The elbow of a small robot arm swings in a fork that stands on a reducer. Design the fork.

Datum: the crossing of the pivot (y) and the arm's axis (z, up).
- Reducer: flange 76 mm across, face at z = -35, with a body 60 across that rises 6 mm more. Its M3 screws lie on a 68 mm circle at ±15, ±45, ±135 and ±165 degrees from x.
- Above the body a crank turns within a radius of 25.3 mm.
- Between the arms of the fork swings a block 50 mm wide, which sweeps 23.6 mm below the pivot.
- Each side holds two ball bearings, 12 x 21 x 5. The outer one has a flange 23 x 1.1, with its face at y = ±36.
- For zeroing, a 3 mm pin must pass one side at x = 16, z = 0.
- Load: 1.3 kN on one side at peak.
- The arm must pass a 100 mm hole. Five a year.

Both bearing seats have to share one axis, so the fork is a single piece of 6061, milled from 80 mm round, with the seats bored in line.

The base is a ring 9 mm thick. It is bored 60 mm to centre on the reducer's body and 51.6 above that, which clears the crank by 0.5 mm. The eight screws sit in counterbores on the two open sides; the four nearest the cheeks cut a little into their root radius.

The cheeks stand 52 mm apart, 1 mm clear of the block on each side, and are rounded to a radius of 21.5 about the pivot. Their outsides follow the 80 mm round. At the root each is 43 mm wide and at least 7.7 thick. With 1.3 kN acting 26 mm above it, that bends at 33,800 / 2,373 = 14 MPa, so strength is ample. A 3.2 mm radius eases the corner.

Each seat is recessed for its bearing's flange, and one cheek has the reamed hole for the zeroing pin.

CAD program (build123d, mm):

```python
"""Elbow clevis."""

import math
from typing import NamedTuple
from build123d import *

UPPER_ARM = 338
FLANGE_D = 80
ELBOW_SEAT = 294
CLEVIS_T, CHEEK_R, CHEEK_ROOT, CHEEK_IN, ELBOW_BEARING_OUT = 9, 21.5, 3.2, 26, 36


class Reducer(NamedTuple):
    flange_t: float
    body: float
    body_end: float
    out_z: float
    out_d: float
    out_circle: float
    out_screw: float
    out_pilot: float
    pilot: float


FLAT = Reducer(9, 60, 15, 17, 46, 32, 4, 20, 50)
FLAT_CIRCLE = 68
TRUNNION_BEARING = (12, 21, 5, 23, 1.1)
RING_PRESS = 0.012
LEAD_IN = 0.3


class Swivel(NamedTuple):
    """A slanted-crank joint, about the point where its axes meet."""
    unit: Reducer
    drop: float  # the reducer's output lies this far below
    disc_r: float
    disc_t: float
    boss_r: float
    boss_from: float  # along the slanted pin
    boss_end: float  # from the link's axis
    sleeve: tuple  # the stem's bearing: bore, outside, length
    head: tuple  # of the cross: width, below and above the pin, and the neck's diameter under it
    bearing: tuple  # the pin's bearings: bore, outside, width, flange and its thickness
    thrust: tuple  # the flanged bushes beside the cross, likewise
    block: tuple  # half length, half width, below, above
    steps: tuple  # of the hollow in the block: half length, half width, roof
    pin_screw: float  # holds the pin in
    trunnion: tuple  # its screw, and the length of its pilot
    zero: tuple  # the mastering hole through the far cheek: diameter, radius, angle


ELBOW = Swivel(FLAT, UPPER_ARM - ELBOW_SEAT - FLAT.out_z, 21.5, 3.5, 8, 15.5, 24, (8, 12, 10), (13, 7, 6, 11.6), (8, 19, 6, 22, 1.5), (8, 10, 5.5, 15, 1),
               (20, 25, 12.5, 12.5), ((9.2, 12, 9.7), (9.2, 20.5, -3.4), (11.5, 30, -6.6), (13.5, 30, -10.6)), 4, (5, 3.5), (3, 16, 0))
Y = Vector(0, 1, 0)
Z = Vector(0, 0, 1)
PITCH = {2: 0.4, 2.5: 0.45, 3: 0.5, 4: 0.7, 5: 0.8, 6: 1, 8: 1.25}
CLEARANCE = {2: 2.4, 2.5: 2.9, 3: 3.4, 4: 4.5, 5: 5.5, 6: 6.6, 8: 8.4}
CAP_HEAD = {2: 3.8, 2.5: 4.5, 3: 5.5, 4: 7, 5: 8.5, 6: 10}
STAND = (Align.CENTER, Align.CENTER, Align.MIN)
CUT = Mode.SUBTRACT


class Holes(NamedTuple):
    """Like holes that open toward out. kind: drill, tap, ream, bore (a bearing's or pilot's seat) or recess."""
    kind: str
    d: float
    out: Vector
    at: list
    depth: float
    blind: bool = False
    sink: float = 0  # countersink or lead-in, across
    head: tuple = (0, 0)  # counterbore, across and deep
    rise: float = 0  # metal that stands above the mouth


def sin(degrees):
    return math.sin(math.radians(degrees))


def cos(degrees):
    return math.cos(math.radians(degrees))


def tan(degrees):
    return math.tan(math.radians(degrees))


def polar(radius, angle):
    return radius * cos(angle), radius * sin(angle)


def circle_of(d, angles, z=0):
    return [(*polar(d / 2, a), z) for a in angles]


def clear(d, out, at, depth, sunk=0, rise=0):
    return Holes("drill", CLEARANCE[d], out, at, depth, head=(CAP_HEAD[d] + 0.5, sunk) if sunk else (0, 0), rise=rise)


def seat(d, out, at, depth, blind=False, lead=0.4):
    return Holes("bore", d, out, [at], depth, blind, sink=d + 2 * lead if lead else 0)


def pilot_depth(holes):
    """How deep the drill's full diameter goes."""
    return holes.depth + {"tap": 1.6 * PITCH.get(holes.d, 0), "ream": 0.6}.get(holes.kind, 0) * holes.blind


def pilot_d(holes):
    return holes.d - {"tap": PITCH.get(holes.d, 0), "ream": 0.2}.get(holes.kind, 0)


def section(points):
    """A half section in the XZ plane from (radius, z) corners; a third number chamfers that corner."""
    path = []
    for before, (r, z, *edge), after in zip([points[-1], *points], points, [*points[1:], points[0]]):
        here = Vector(r, 0, z)
        path += [here + (Vector(p[0], 0, p[1]) - here).normalized() * edge[0] for p in (before, after)] if edge else [here]
    return Face(Wire.make_polygon(path))


def drill(*patterns):
    """Cuts hole patterns from the part that is being built."""
    for holes in patterns:
        r, (head, sunk), top = holes.d / 2, holes.head, holes.rise
        mouth = [(head / 2, top), (head / 2, -sunk), (r, -sunk)] if head else [(r, top)]
        if holes.sink:
            mouth = [(holes.sink / 2, 0), (r, r - holes.sink / 2)]
        end = [(r, -holes.depth), (0, -holes.depth)]
        if holes.blind and holes.kind in ("tap", "ream", "drill"):
            core, deep = pilot_d(holes) / 2, pilot_depth(holes)
            end = [*dict.fromkeys([(r, -holes.depth), (core, -holes.depth), (core, -deep)]), (0, -deep - core / tan(59))]
        cutter = Solid.revolve(section([(0, top), *mouth, *end]), 360, Axis.Z)
        with Locations(*[Plane(origin=p, z_dir=holes.out).location for p in holes.at]):
            add(cutter, mode=CUT)


CLEVIS_SCREWS = [a + b for a in (-45, -15, 15, 45) for b in (0, 180)]


def cheek_holes(joint, inner, outer, rise):
    """Both cheeks' seats are bored in line, and each is recessed for its bearing's flange. The far cheek has the mastering hole."""
    _, d, _, flange, flange_t = TRUNNION_BEARING
    zero, (x, z) = joint.zero[0], polar(*joint.zero[1:])
    return [*[seat(d - RING_PRESS, Y * s, (0, s * (outer - flange_t), 0), outer - flange_t - inner, lead=LEAD_IN) for s in (-1, 1)],
            *[Holes("recess", flange + 0.3, Y * s, [(0, s * outer, 0)], flange_t, rise=rise) for s in (-1, 1)],
            Holes("ream", zero, Y, [(x, outer, z)], outer - inner, head=(zero + 2, 0.5) if rise else (0, 0), rise=rise)]


CLEVIS_LOW = ELBOW_SEAT + FLAT.flange_t - UPPER_ARM
CLEVIS_PROFILE = [(CHEEK_IN - 0.2, CLEVIS_LOW + 6.5), (FLAT.body / 2, CLEVIS_LOW + 6.5), (FLAT.body / 2, CLEVIS_LOW, 0.5), (FLANGE_D / 2, CLEVIS_LOW, 0.4), (FLANGE_D / 2, CHEEK_R + 0.5), (CHEEK_IN - 0.2, CHEEK_R + 0.5)]
CLEVIS_HOLES = [clear(3, Z, circle_of(FLAT_CIRCLE, CLEVIS_SCREWS, CLEVIS_LOW + CLEVIS_T), CLEVIS_T, sunk=3.5, rise=CHEEK_ROOT),
                *cheek_holes(ELBOW, CHEEK_IN, ELBOW_BEARING_OUT, FLANGE_D / 2 - ELBOW_BEARING_OUT)]


def cheek_outline(radius, floor, low, width, root):
    """A round-topped cheek on its base, seen along the pivot."""
    with BuildSketch() as outline:
        Circle(radius)
        Rectangle(2 * radius, -floor, align=(Align.CENTER, Align.MAX))
        with Locations((0, low)):
            Rectangle(width, floor - low, align=(Align.CENTER, Align.MIN))
        fillet([v for v in outline.vertices() if abs(v.Y - floor) < 0.01 and abs(v.X) < radius + 0.1], root)
    return outline.sketch


floor = CLEVIS_LOW + CLEVIS_T
with BuildPart() as clevis:
    revolve(section(CLEVIS_PROFILE), Axis.Z)
    extrude(Plane.XZ * cheek_outline(CHEEK_R, floor, CLEVIS_LOW, FLANGE_D + 2, CHEEK_ROOT), FLANGE_D, both=True, mode=Mode.INTERSECT)
    with Locations((0, 0, floor)):
        Box(FLANGE_D, 2 * CHEEK_IN, FLANGE_D, align=STAND, mode=CUT)
    drill(*CLEVIS_HOLES)

result = clevis.part
```
